A wafer robot's lift has a servo that turns a ball screw through two toothed belts. The servo needs a carrier that shifts to tension them. Sizes in mm, from the screw's axis and the flat top of its bearing bracket:

- Bracket top: 78 wide, ending 30 in front of the axis. M5 threads 32 to either side, 22 in front and 21 behind.
- A bearing retainer, 48 across, stands 6.5 high on it around the screw.
- Servo axis: 72.3 in front, adjustable by ±2. The servo (1.7 kg) hangs with its flange face level with the bracket's top. Pilot 50 x 3, four 5.5 holes on a circle of 70.
- The servo's pulley begins 12 above the bracket's top.
- A tensioning screw's head pushes forward from 32 behind the axis, 5 up.
- Belt pull: up to 196 N, 24 up.
- Room: 104 wide, 109 to the front.
- 400 a year.

The servo must slide 4 mm toward or away from the screw and stay square to it. A flat plate on the bracket does that. Four slots give the travel, and the tensioning screw bears on the plate's straight rear edge.

The retainer stands in the way, so the plate has an opening 49 wide and 53 long around it. That leaves 0.5 mm at either end of the travel.

The servo is screwed on from below through its own flange, so the M5 threads are in the plate. At 8 mm thick they get 8 mm of engagement, the tensioning screw meets a broad edge, and 4 mm remain under the pulley. Strength is ample: 196 N x 20 mm = 3.9 N m. Even if only the 29 mm of metal beside the retainer carried it, the stress would be 3.9 N m / (29 x 8² / 6 mm³) = 13 MPa.

I mill it from 6061. Pilot bore, slots, threads and outline come from one side in one clamping, so the servo sits true to the slots. The other face is then milled to thickness.

The part in build123d (millimetres):

```python
"""Lift motor plate. The screw's axis stands at x = 0, y = -112, and the front lies toward -y; z = 0 is the bracket's top."""

import math
from collections import namedtuple
from build123d import *

UP = (0, 0, 1)
SIDES = (-1, 1)
CUT = Mode.SUBTRACT
CLEAR = {2: 2.4, 2.5: 2.9, 3: 3.4, 4: 4.5, 5: 5.5, 6: 6.6, 8: 9, 10: 11}


def both(points):
    """Points and their mirror images across x = 0."""
    return [(side * x, *rest) for side in SIDES for x, *rest in points]


def grid(us, vs):
    return [(u, v) for u in us for v in vs]


def shifted(points, by):
    return [(u + by[0], v + by[1]) for u, v in points]


def ring(diameter, count, start=0, at=(0, 0)):
    turns = [math.radians(start + 360 * k / count) for k in range(count)]
    return [(at[0] + diameter / 2 * math.cos(t), at[1] + diameter / 2 * math.sin(t)) for t in turns]


Motor = namedtuple("Motor", "square length pilot pilot_h circle screw shaft shaft_l key_z servo grams name")
LIFT_MOTOR = Motor(60, 135, 50, 3, 70, 5, 14, 35, 24, None, 1700, "AC servo motor 200 V 400 W 1.27 N m with 24 V spring brake and absolute encoder")
Belt = namedtuple("Belt", "pitch length width small large screw count", defaults=[1])
LIFT_BELT = Belt(5, 280, 9, 24, 30, 4, 2)  # side by side: either alone holds the arm on the brake


def centres(belt):
    free = belt.length - (belt.small + belt.large) * belt.pitch / 2
    step = (belt.large - belt.small) * belt.pitch / math.pi
    return round((free + math.sqrt(free**2 - 2 * step**2)) / 4, 1)


SCREW_Y = -112
BRACKET_X = 39
RETAINER_D = 48
LIFT_PLATE_T = 8
LIFT_PLATE_BACK = -80
LIFT_PLATE_SCREWS = both(grid([32], [-91, -134]))
LIFT_MOTOR_Y = SCREW_Y - centres(LIFT_BELT)


def outline(corners):
    """A polygon through (u, v) or (u, v, radius)."""
    with BuildSketch() as sketch:
        with BuildLine():
            Polyline(*[c[:2] for c in corners], close=True)
        make_face()
        for u, v, radius in (c for c in corners if len(c) == 3 and c[2]):
            fillet(sketch.vertices().sort_by_distance((u, v, 0))[0], radius)
    return sketch.sketch if sketch.face().normal_at().Z > 0 else Sketch([-sketch.face()])


def rect(us, vs, radius=0):
    return outline([(us[0], vs[0], radius), (us[1], vs[0], radius), (us[1], vs[1], radius), (us[0], vs[1], radius)])


def span(half):
    return (-half, half)


def on(axis, level, points):
    """Points (u, v) on the plane square to an axis: (y, z) for x, (x, z) for y, (x, y) for z."""
    return [{"x": (level, u, v), "y": (u, level, v), "z": (u, v, level)}[axis] for u, v in points]


def drill(points, way, diameter, depth):
    with Locations(*[Plane(point, z_dir=way) for point in points]):
        Cylinder(diameter / 2, depth, align=(Align.CENTER, Align.CENTER, Align.MIN), mode=CUT)


def motor_holes(motor):
    return ring(motor.circle, 4, 45)


with BuildPart() as part:
    with BuildSketch():
        add(rect(span(BRACKET_X), (LIFT_MOTOR_Y - 32, LIFT_PLATE_BACK), 4))
        with Locations((0, LIFT_MOTOR_Y)):
            Circle(LIFT_MOTOR.pilot / 2, mode=CUT)
        with Locations((0, SCREW_Y)):
            SlotCenterToCenter(4, RETAINER_D + 1, rotation=90, mode=CUT)
        with Locations(*LIFT_PLATE_SCREWS):
            SlotCenterToCenter(4, CLEAR[5], rotation=90, mode=CUT)
    extrude(amount=LIFT_PLATE_T)
    drill(on("z", 0, shifted(motor_holes(LIFT_MOTOR), (0, LIFT_MOTOR_Y))), UP, LIFT_MOTOR.screw, LIFT_PLATE_T)

result = part.part
```
